Please design the piece that joins a gear reducer's output to the universal joint below it, on a robot's tool axis.

Measure down from the reducer's shaft shoulder. The shaft is 16 mm in diameter and 36 mm long, with a 5 × 5 × 25 key that stands 2 mm proud. It has an M6 thread in its end. The joint's yoke has a flat face 36 × 18 mm at 37 mm, with two 5 mm dowels on a 26 mm circle, each standing out 4.5 mm, and an M6 screw through its middle into the shaft.

The torque is 12 N m in work and 36 N m at peak, reversing with each pick, so no play is allowed on the shaft. Near the shoulder, fixed screw heads leave a circle of 53 mm for the piece. Quantity: 300 a year.

Reversing torque would soon work a plain keyed bore loose, so the hub also clamps. It is a 6061 turning, 44 mm in diameter and 37 mm long, with a 16 H7 bore. The shaft then ends 1 mm inside it, and the yoke's screw pulls yoke and hub up against the shoulder.

The keyway is broached right through. If the key took the whole peak alone, it would press with 36 / 0.008 = 4.5 kN on about 2 × 20 mm, or 110 N/mm², which 6061 bears.

Opposite the keyway a 2 mm slit runs the full length. An M5 screw crosses it 14.5 mm from the axis, which leaves 3.7 mm of metal to the bore, and its head is sunk until only its corner stands out, by about 0.5 mm.

Two dowel holes in the lower face, 5.5 mm deep, carry the torque on to the yoke. They lie square to the slit.

CAD program (CadQuery, mm):

```python
"""Clamp hub. On the tool reducer's shaft, down from its shoulder."""

import cadquery as cq

UPPER_CROSS_Z = 10
PRESS = 0.02
TOOL_SHAFT = 16
TOOL_SHOULDER_Z = 82
CLAMP_D = 44
CLAMP_SLIT = 2
CLAMP_SCREW_Y = -14.5
CLAMP_SEAT = 8
KEY = 5
KEYWAY = 10.3
YOKE_BASE = 35
YOKE_DOWEL = 5
YOKE_DOWEL_R = 13
YOKE_DOWEL_DEPTH = 5.5
DOWEL_LEAD_IN = 0.3

CLAMP_L = TOOL_SHOULDER_Z - UPPER_CROSS_Z - YOKE_BASE
CLAMP_SCREW_Z, CLAMP_SINK_D = -12, 10

hub = (
    cq.Workplane("XY")
    .circle(CLAMP_D / 2)
    .circle(TOOL_SHAFT / 2)
    .extrude(-CLAMP_L)
    .faces(">Z")
    .edges()
    .chamfer(0.5)
)

keyway = cq.Workplane("XY").center(0, KEYWAY / 2).rect(KEY, KEYWAY).extrude(-CLAMP_L)
slit = cq.Workplane("XY").center(0, -CLAMP_D / 2).rect(CLAMP_SLIT, CLAMP_D).extrude(-CLAMP_L)
hub = hub.cut(keyway).cut(slit)

# The two dowel holes of the yoke's joint; PRESS is how much wider they are than the dowels.
hub = (
    hub.faces("<Z")
    .workplane(origin=(0, 0, -CLAMP_L))
    .pushPoints([(YOKE_DOWEL_R, 0), (-YOKE_DOWEL_R, 0)])
    .cskHole(YOKE_DOWEL + PRESS, YOKE_DOWEL + 2 * DOWEL_LEAD_IN, 90, depth=YOKE_DOWEL_DEPTH)
)

screw = cq.Workplane("YZ", origin=(0, CLAMP_SCREW_Y, CLAMP_SCREW_Z))
hub = (
    hub.cut(screw.circle(2.5).extrude(-CLAMP_D))
    .cut(screw.circle(2.75).extrude(CLAMP_D))
    .cut(screw.workplane(offset=CLAMP_SEAT).circle(CLAMP_SINK_D / 2).extrude(CLAMP_D))
)

result = hub
```
